- Hold two spray nozzles, level and correctly turned, on a tube that hangs from a drone's arm.
- Datum: the tube's axis; heights from its pivot above.
- Tube: 16 mm outside, lower end at -171, with a 3.4 mm cross hole along y at -142.
- Nozzles: at x ±98, upper ends at -207. Each body is 16 mm round with two flats 14 mm apart, parallel to x, which fix the spray's direction.
- A hose fitting, M10 x 1 with a 15 mm head, screws into each nozzle from above and clamps what lies between. That must be 3 mm thick: the fitting's thread is 11 mm long, and its end then squeezes a 2 mm washer in the nozzle's 9.6 mm deep port by 0.4 mm.
- A hose tee sits beside the tube at -172. It hangs by an ear on the screw through the tube's cross hole; the ear's inner face is 11.05 mm from the axis down to -148, and 11.55 mm below that. Its 8 mm hoses run out to the fittings.
- Loads are light: about 35 g at each end, propeller wash and knocks from crops.
- Pesticide and fertiliser. 8,000 a year.

Nozzle seats 36 mm below the tube's end suggest an arch: it falls from the middle to both nozzles and leaves the hoses a clear way above it. Glass-filled nylon is stiff enough for these light loads, and a mould forms the keyed seats at no extra cost.

The arch is 17 mm deep and, with its draft, 13.5 mm wide at the crown and 14.4 mm near the ends, hollowed from below to 2.4 mm walls. That gives a stiff channel with even walls that cool without sinking.

In the middle a boss, which tapers upward from 22.9 to 21.8 mm, takes 37 mm of the tube, from -134 down to a floor at -171. The long socket keeps the nozzles level, and a cross screw at -142 holds it. A 4 mm hole in the middle of the floor drains the tube, which is open at the top: over a closed floor, rain and spray would gather in its 13 mm bore up to the screw, about 3.6 ml.

At each end a 3 mm floor with a 10.4 mm hole is clamped between nozzle and fitting. Under it, walls 14.2 mm apart hold the nozzle's flats, so it can't turn while the fitting is tightened. A round recess above each seat clears the fitting's head.

The part in CadQuery (millimetres):

```python
"""Nozzle carrier."""

import math
import cadquery as cq

DRAFT = 0.6  # deep moulded walls
LEAD_IN = 0.5  # chamfer at the mouth of a bore
STEM_D = 16
STEM_END = -171
STEM_SCREW_Z = -142
DRAIN_D = 4  # lets rain and spray out of the tube, which is open at the top
CARRIER_TOP, ARCH_TOP, ARCH_DEPTH, ARCH_W, EYE_TOP, EYE_D, NOZZLE_X, CARRIER_WALL = -134, -168, 17, 15, -204, 23, 98, 2.4
NOZZLE_FLATS, NOZZLE_PLAY = 14, 0.2  # two flats key each nozzle in its cup


def lean(length):
    return abs(length) * math.tan(math.radians(DRAFT))


def cone(x, start, end, d, d_end):
    """An upright cone at x, from one level to another."""
    return cq.Workplane(obj=cq.Solid.makeCone(d / 2, d_end / 2, end - start, cq.Vector(x, 0, start), cq.Vector(0, 0, 1)))


def peg(x, start, end, d):
    """A drafted boss or core pin, d across at its start."""
    return cone(x, start, end, d, d - 2 * lean(end - start))


def socket_core(floor, mouth, d):
    """The core of a moulded socket: d across at its floor, drafted, with a lead-in at its mouth."""
    run = mouth - floor
    r = d / 2 + lean(run - LEAD_IN)
    return (
        cq.Workplane("XZ", origin=(0, 0, floor))
        .polyline([(0, 0), (d / 2, 0), (r, run - LEAD_IN), (r + LEAD_IN, run), (0, run)])
        .close()
        .revolve(360, (0, 0, 0), (0, 1, 0))
    )


def under_arch(drop):
    """All that lies below the carrier's arch, lowered by drop."""
    end, z = NOZZLE_X + 20, EYE_TOP - 15
    return (
        cq.Workplane("XZ")
        .moveTo(-end, z - drop)
        .threePointArc((0, ARCH_TOP - drop), (end, z - drop))
        .lineTo(end, -280)
        .lineTo(-end, -280)
        .close()
        .extrude(40, both=True)
    )


def carrier_room():
    w, low = CARRIER_WALL, EYE_TOP - 35
    x0, x1 = 12, NOZZLE_X - EYE_D / 2 + 0.5
    channels = [
        cq.Workplane("XY", origin=(s * (x0 + x1) / 2, 0, low))
        .rect(x1 - x0, ARCH_W - 2 * w)
        .extrude(ARCH_TOP - low, taper=DRAFT)
        .intersect(under_arch(w + 0.3))
        for s in (1, -1)
    ]
    top = EYE_TOP - 3
    narrow = (NOZZLE_FLATS + NOZZLE_PLAY) / 2
    wide = narrow + lean(top - low)
    keyway = (
        cq.Workplane("YZ")
        .polyline([(-wide, low), (wide, low), (narrow, top), (-narrow, top)])
        .close()
        .extrude(2 * NOZZLE_X, both=True)
    )
    cups = [peg(s * NOZZLE_X, low, top, EYE_D - 2 * w).intersect(keyway) for s in (1, -1)]
    return channels + cups + [peg(0, low, STEM_END - w, 18.6)]


def carrier_moulding():
    low = EYE_TOP - 35
    carrier = (
        cq.Workplane("XY", origin=(0, 0, low))
        .rect(2 * NOZZLE_X, ARCH_W)
        .extrude(ARCH_TOP + 2 - low, taper=DRAFT)
        .intersect(under_arch(0))
    )
    for s in (1, -1):
        carrier = carrier.union(peg(s * NOZZLE_X, low, EYE_TOP, EYE_D))
    carrier = carrier.union(peg(0, low, CARRIER_TOP, 24))
    for s in (1, -1):
        carrier = carrier.cut(cone(s * NOZZLE_X, EYE_TOP, EYE_TOP + 20, 17, 18))
    for core in [under_arch(ARCH_DEPTH), *carrier_room(), socket_core(STEM_END, CARRIER_TOP, STEM_D + 0.1)]:
        carrier = carrier.cut(core)
    nozzle_holes = (
        cq.Workplane("XY", origin=(0, 0, EYE_TOP - 4))
        .pushPoints([(NOZZLE_X, 0), (-NOZZLE_X, 0)])
        .circle(10.4 / 2)
        .extrude(5)
    )
    drain = cq.Workplane("XY", origin=(0, 0, STEM_END - CARRIER_WALL - 1)).circle(DRAIN_D / 2).extrude(CARRIER_WALL + 2)
    return carrier.cut(nozzle_holes).cut(drain)


stem_screw = cq.Workplane("XZ", origin=(0, 0, STEM_SCREW_Z)).circle(3.4 / 2).extrude(15, both=True)

result = carrier_moulding().cut(stem_screw)
```
